- Job: carries a machine table on a 45 mm rail through four rows of rollers. y runs from the rail's centreline, z from the block's underside.
- Load: 230.9 kN down, up or sideways, on two rows at 45°; at most 6,000 N a roller.
- Rollers: 5 × 8.8 mm, centred at y ±19.6, z 8.1 and 21.9. Lines of force of each side cross at y ±26.5, z 15.
- Return tubes: 11.05 mm, at y ±33.4, z 8.1 and 21.9.
- Rail: top at z 30.
- Table: width 86, top at z 62, six M10 at x ±40, y 0 and ±30; shoulder 8 mm high on one side.
- End caps: M4 at y ±32, z 31; M3 at y ±38.6, z 15, in 4.46 mm sleeves entering 2.6 mm.
- Roller retainers: dovetail tongues with 35° flanks at y 18.4, z 15 and y 24.2, z 4.8; round back R5 about y 19.2, z 28.5.
- Bottom seals: edge at z 1 to 2.2, out to y 30.4.
- 20,000 a year.

The raceways must be hard and the threads tough, so the body is 20MnCr5, milled, gun-drilled, carburised with the threads masked, and ground.

- Length: 230.9 kN over two rows at 6,000 N a roller needs 27.2 rollers a row, or 136 mm; it gets 139.8 mm, and a roller bears 5,840 N if the eased ends carry nothing. Another 10 mm at each end is eased by 0.02 mm, with a steeper lead-in over the last 1 mm, so rollers take up load gradually. That makes 159.8 mm. A body 20 mm shorter would leave 119.8 mm, which is 16 mm too little, and a roller would bear 6,800 N. The length goes in steps of one 5 mm roller, and three steps would still fall 1 mm short.
- Asked of the neighbours' designers, to suit this length: 33 rollers in place of 29 in each loaded and each return row, and return tubes, retainers, bottom seals and the seals' steel spines 20 mm longer.
- Each leg has a nose with a raceway above and below. Every groove in the channel runs right through, so cutters and wheels pass from end to end.
- Return bores are 11.2 mm and leave a 2.6 mm web between them. Sideways load works the steel beside the bores hardest.
- The roots are round, R5, where side load bends the legs.
- Two strips, 0.8 mm deep, split the top into three lands, which leaves less to grind.
- The reference band is 16 mm high and stands 0.3 mm proud of the side below it, so only the band needs grinding there.

The model, in build123d:

```python
"""Body."""

from math import radians, sqrt, tan
from build123d import *

ROOT2 = sqrt(2)
ROLLER_D = 5
ROLLER_L = 8.8
CROSS_Y, CROSS_Z = 26.5, 15  # where the two circuits of a leg cross
TURN_R = 9.75
RACE = TURN_R - ROLLER_D / 2  # from the crossing to the body's raceway
NOSE = 8.1  # to the flat between the raceways
BODY_L, BODY_W, BODY_H, BODY_CHAMFER, END_CHAMFER = 159.8, 86, 62, 1.8, 0.3
STRIP_IN, STRIP_OUT, STRIP_DEPTH = 8.4, 21, 0.8
MOUNT_X, MOUNT_Y = 80, 30
M10 = dict(d=10, core=8.5, thread=17, depth=22, mouth=11)  # depths
M4 = dict(d=4, core=3.3, thread=11.5, depth=14, mouth=4.4)
M3 = dict(d=3, core=2.5, thread=10, depth=12, mouth=4.9)
DOWEL_D = 4.5
DOWEL_DEPTH = 2.6
DRILL_POINT = 140
CHANNEL_Y, CHANNEL_Z, ROOT_R, ROOT_Z = 24.2, 32, 5, 28.5  # the legs' round roots rise into the roof
KEY_W, KEY_FLANK, KEY_ANGLE, KEY_Z = 1.5, 1.1, 35, 4.8  # dovetails for the centre and lower retainers
REBATE_Y, REBATE_H = 28.5, 2.2  # for the bottom seal
SLOT_Y, SLOT_W = 30.5, 1.2  # holds the bottom seal's edge all along body and caps
DATUM_H, DATUM_STEP = 16, 0.3  # ground reference band on the far side
BORE_D = 11.2
EASES = [(10, 0.02), (1, 0.25)]  # length and depth of the crown and the lead-in at each end of a raceway
LEG_SCREW_Y = 38.6
END_SCREW_Y = 32
END_SCREW_Z = 31
END = BODY_L / 2
NOSE_Y, ROOT_Y, LEDGE_H = CROSS_Y - NOSE, CHANNEL_Y - ROOT_R, REBATE_H - SLOT_W
MOUNT_HOLES = [(x, y) for x in (-MOUNT_X / 2, MOUNT_X / 2) for y in (-MOUNT_Y, 0, MOUNT_Y)]
LEG_SCREWS = [(side * LEG_SCREW_Y, CROSS_Z) for side in (1, -1)]
END_SCREWS = [(side * END_SCREW_Y, END_SCREW_Z) for side in (1, -1)]
BORES = [(side * (CROSS_Y + TURN_R / ROOT2), CROSS_Z + up * TURN_R / ROOT2) for side in (1, -1) for up in (1, -1)]
SIDES = [Rot(0, 0, angle) * Plane.YZ.location for angle in (0, 180)]
ENDS = [side * Pos(0, 0, END) for side in SIDES]
LEGS = [Location((CROSS_Y, CROSS_Z), -45), Location((-CROSS_Y, CROSS_Z), 135)]
FLIPS = [side * Pos(0, CROSS_Z) * Rot(0, 0, angle) * Pos(0, -CROSS_Z) for side in SIDES for angle in (0, 180)]
CIRCUITS = [flip * LEGS[0] for flip in FLIPS]


def mirrored(half):
    return half + [(-x, y) for x, y in reversed(half)]


def slope(y, distance):
    """Height over the crossing, at y, of a plane that lies parallel to the upper raceway."""
    return y - CROSS_Y + distance * ROOT2


def body_outline():
    half, relief, band = BODY_W / 2, BODY_W / 2 - DATUM_STEP, BODY_H - DATUM_H
    with BuildSketch() as outline:
        Polygon((-half, 0), (relief, 0), (relief, band), (half, band), (half, BODY_H), (-half, BODY_H), align=None)
        levels = outline.vertices().group_by(Axis.Y)
        chamfer(levels[0] + levels[-1], BODY_CHAMFER)
    return outline.sketch


def rebate_section():
    with BuildSketch() as section:
        Polygon(*mirrored([(REBATE_Y, 0), (REBATE_Y, LEDGE_H), (SLOT_Y, LEDGE_H), (SLOT_Y, REBATE_H)]), align=None)
    return section.sketch


def channel_section():
    """The room for the rail: each leg has a nose with a raceway above and below."""
    rebate, flat, root = rebate_section(), slope(NOSE_Y, RACE), slope(CHANNEL_Y, RACE)
    with BuildSketch() as dovetail:  # two slits that cross
        with Locations(Location((0, KEY_W / 2), KEY_ANGLE)):
            Rectangle(2 * KEY_FLANK, SLOT_W, align=(Align.CENTER, Align.MAX))
        mirror(about=Plane.XZ)
    with BuildSketch() as section:
        Polygon((0, 0), (CHANNEL_Y, 0), (CHANNEL_Y, CROSS_Z - root), (NOSE_Y, CROSS_Z - flat), (NOSE_Y, CROSS_Z + flat),
                (CHANNEL_Y, CROSS_Z + root), (CHANNEL_Y, ROOT_Z), (ROOT_Y, CHANNEL_Z), (0, CHANNEL_Z), align=None)
        with Locations((ROOT_Y, ROOT_Z)):
            Circle(ROOT_R)
        with Locations((NOSE_Y, CROSS_Z), (CHANNEL_Y, KEY_Z)):
            add(dovetail.sketch)
        mirror(about=Plane.YZ)
        add(rebate)
    return section.sketch


def tapped_hole(d, core, thread, depth, mouth):
    tip = depth + core / 2 / tan(radians(DRILL_POINT / 2))
    with BuildPart() as hole:
        with BuildSketch(Plane.XZ):
            Polygon((0, 0), (0, -tip), (core / 2, -depth), (core / 2, -thread), (d / 2, -thread),
                    (d / 2, (d - mouth) / 2), (mouth / 2, 0), align=None)
        revolve(axis=Axis.Z)
    return hole.part


outline, channel = body_outline(), channel_section()
m10, m4, m3 = tapped_hole(**M10), tapped_hole(**M4), tapped_hole(**M3)
with BuildPart() as ease:
    with BuildSketch(Plane.XZ):
        for length, depth in EASES:
            Polygon((-RACE, END - length), (depth - RACE, END), (-RACE, END), align=None)
        mirror(about=Plane.XZ)
    extrude(amount=ROLLER_L / 2, both=True)
    split(bisect_by=Plane((0, 0, 0), z_dir=(-1, -1, 0)).offset(CROSS_Y - CHANNEL_Y))
with BuildPart() as body:
    extrude(Plane.YZ * outline, amount=END, both=True)
    chamfer(body.edges().filter_by(Axis.X, reverse=True), END_CHAMFER)
    with BuildSketch(Plane.YZ):
        add(channel)
        with Locations(*BORES):
            Circle(BORE_D / 2)
        with Locations((0, BODY_H)), GridLocations(STRIP_IN + STRIP_OUT, 0, 2, 1):
            Trapezoid(STRIP_OUT - STRIP_IN, STRIP_DEPTH, 45, rotation=180, align=(Align.CENTER, Align.MIN))
    extrude(amount=END, both=True, mode=Mode.SUBTRACT)
    with Locations(*CIRCUITS):
        add(ease.part, mode=Mode.SUBTRACT)
    with Locations((0, 0, BODY_H)), Locations(*MOUNT_HOLES):
        add(m10, mode=Mode.SUBTRACT)
    for hole, places in ((m4, END_SCREWS), (m3, LEG_SCREWS)):
        with Locations(*ENDS), Locations(*places):
            add(hole, mode=Mode.SUBTRACT)
    with Locations(*ENDS), Locations(*LEG_SCREWS):
        Hole(DOWEL_D / 2, DOWEL_DEPTH)

result = body.part
```
